The rear end of a servo motor needs a cap that carries its power connector and shelters the wiring. Datum: the motor's rear flange face, distances rearward.

- A tube 51.95 mm across stands 35 mm out of the flange, with room in its wall for small threads.
- Plugs on the motor reach 49 mm. The outermost, with its socket, is 12 mm high and 5.3 mm thick with 2 mm corners, and is centred 22.25 mm to the right of the axis.
- The leads need slack, so that the cap can be drawn off before they are unplugged. This takes a coil about 40 mm across.
- The leads carry 200 V, so the cap must be earthed. The motor's tube is earthed, and bare where the cap seats.
- Connector: 28.6 mm square flange, 20.9 mm round tail 8 mm long, four M2.5 screws on a 23 mm square. It faces rearward, on a gasket.
- The cap itself, without the connector, within the motor's 60 mm square and 75 mm of length.
- Protection to IP40, dry hall. 300 a year.

Slipping over the motor's tube gives the cap a long, firm seat: a 52 mm bore in a 58 mm body, with a 3 mm wall. Four countersunk M2.5 screws go through this wall into the tube, and nothing stands proud.

Behind the tube a 42 mm room holds the coiled leads. The cap is 67 mm long, and 57 mm of that is open inside. The 10 mm end wall takes the connector in a 21.5 mm hole. Its screw holes are blind, so they give dust no way past the gasket.

The left side of the end has a 27° facet, and the right side a flat rib 30 mm high. Because of the facet the room is set 4.5 mm to the right, which keeps 2.8 mm of wall beside it, and the connector 7.5 mm. There the room clears the outermost plug's socket by only 0.2 mm. The thinnest wall, 1.8 mm, lies where the 52 mm bore ends under the facet. At 300 a year the cap is milled from solid 6061, from both ends, and anodised black. The 52 mm bore, the countersinks and the connector's threads are masked from the anodising, so that bare metal earths the cap and the connector's shell through the motor's tube.

The model, in build123d:

```python
"""Rear cover.

z = 0 is the end face that takes the connector, and z runs forward to the motor's rear flange face at z = 67; x points right and y down.
The Y values count forward from the front end of the motor's case, which lies 138 mm ahead of that flange face.
"""

import math
from build123d import *

PLAY = 0.1  # the rib's flat stands this far out beyond the round body
PITCH = {2: 0.4, 2.5: 0.45, 3: 0.5, 4: 0.7, 5: 0.8, 6: 1, 8: 1.25}
TAP_DRILL = {2: 1.6, 2.5: 2.05, 3: 2.5, 4: 3.3, 5: 4.2, 6: 5, 8: 6.8}
CLEAR = {2: 2.4, 2.5: 2.9, 3: 3.4, 4: 4.5, 5: 5.5, 6: 6.6}
SUNK_HEAD = 2.24  # ISO 10642 head over thread diameter
DRILL_POINT = 140
COVER_D, COVER_L, COVER_RIB, COVER_RIB_R, COVER_ROOT_R = 58, 67, 30, 1.5, 4.2
FACET_X, FACET_ANGLE = -14.5, 27
SHIELD_T = 9
CASE_L = 129
Y_CASE = -CASE_L
Y_SHIELD = Y_CASE - SHIELD_T
Y_COVER = Y_SHIELD - COVER_L


def polar(radius, angle):
    return radius * math.cos(math.radians(angle)), radius * math.sin(math.radians(angle))


RECEPTACLE_X = 7.5
RECEPTACLE_PITCH = 23
RECEPTACLE_SCREWS = [(sx * RECEPTACLE_PITCH / 2, sy * RECEPTACLE_PITCH / 2) for sx in (-1, 1) for sy in (-1, 1)]
RECEPTACLE_SCREW = 2.5
COVER_WALL, COVER_ROOM_D, COVER_ROOM_X, COVER_BORE_L, TAIL_HOLE, RECEPTACLE_THREAD = 10, 42, 4.5, 40.5, 21.5, 6.5
COVER_SCREW_ANGLES, COVER_SCREW_Y = (-60, 120), (-143, -169.5)
STATOR_D = 52


def cutter(*steps, point=True):
    """What a hole takes away below z = 0; its steps are (diameter, depth)."""
    points, top = [(0, 0)], 0
    for d, depth in steps:
        points += [(d / 2, -top), (d / 2, -depth)]
        top = depth
    with BuildPart() as hole:
        with BuildSketch(Plane.XZ):
            Polygon(*points, (0, -top - point * d / 2 / math.tan(math.radians(DRILL_POINT / 2))), align=None)
        revolve(axis=Axis.Z)
    return hole.part


def drilled_depth(d, depth):
    return depth + 3 * PITCH[d]


def tapped(d, depth):
    return cutter((d, depth), (TAP_DRILL[d], drilled_depth(d, depth)))


def facing(point, way):
    """The place on a face that looks this way."""
    return Plane(point, z_dir=way).location


def radial(radius, angle, z):
    return facing((*polar(radius, angle), z), (*polar(1, angle), 0))


def cover_outline():
    with BuildSketch() as outline:
        Circle(COVER_D / 2)
        Rectangle(COVER_D / 2 + PLAY, COVER_RIB, align=(Align.MIN, Align.CENTER))
        corners = outline.vertices().filter_by(lambda v: v.X > 0).group_by(Axis.X)
        fillet(corners[0], COVER_ROOT_R)
        fillet(outline.vertices().group_by(Axis.X)[-1], COVER_RIB_R)
    return outline.sketch


with BuildPart() as cover:
    extrude(cover_outline(), COVER_L)
    split(bisect_by=Plane((FACET_X, 0, 0), z_dir=(math.cos(math.radians(FACET_ANGLE)), 0, math.sin(math.radians(FACET_ANGLE)))))
    with Locations((0, 0, COVER_L)):
        Hole(STATOR_D / 2, COVER_BORE_L)
    with Locations((COVER_ROOM_X, 0, COVER_L)):
        Hole(COVER_ROOM_D / 2, COVER_L - COVER_WALL)
    with Locations((RECEPTACLE_X, 0)):
        Hole(TAIL_HOLE / 2, COVER_WALL)
        with Locations(*[facing((*p, 0), (0, 0, -1)) for p in RECEPTACLE_SCREWS]):  # blind, so that they don't pass the gasket by
            add(tapped(RECEPTACLE_SCREW, RECEPTACLE_THREAD), mode=Mode.SUBTRACT)
    with Locations(*[radial(COVER_D / 2, a, y - Y_COVER) for a in COVER_SCREW_ANGLES for y in COVER_SCREW_Y]):
        CounterSinkHole(CLEAR[2.5] / 2, SUNK_HEAD * 2.5 / 2, 4, 90)

result = cover.part
```
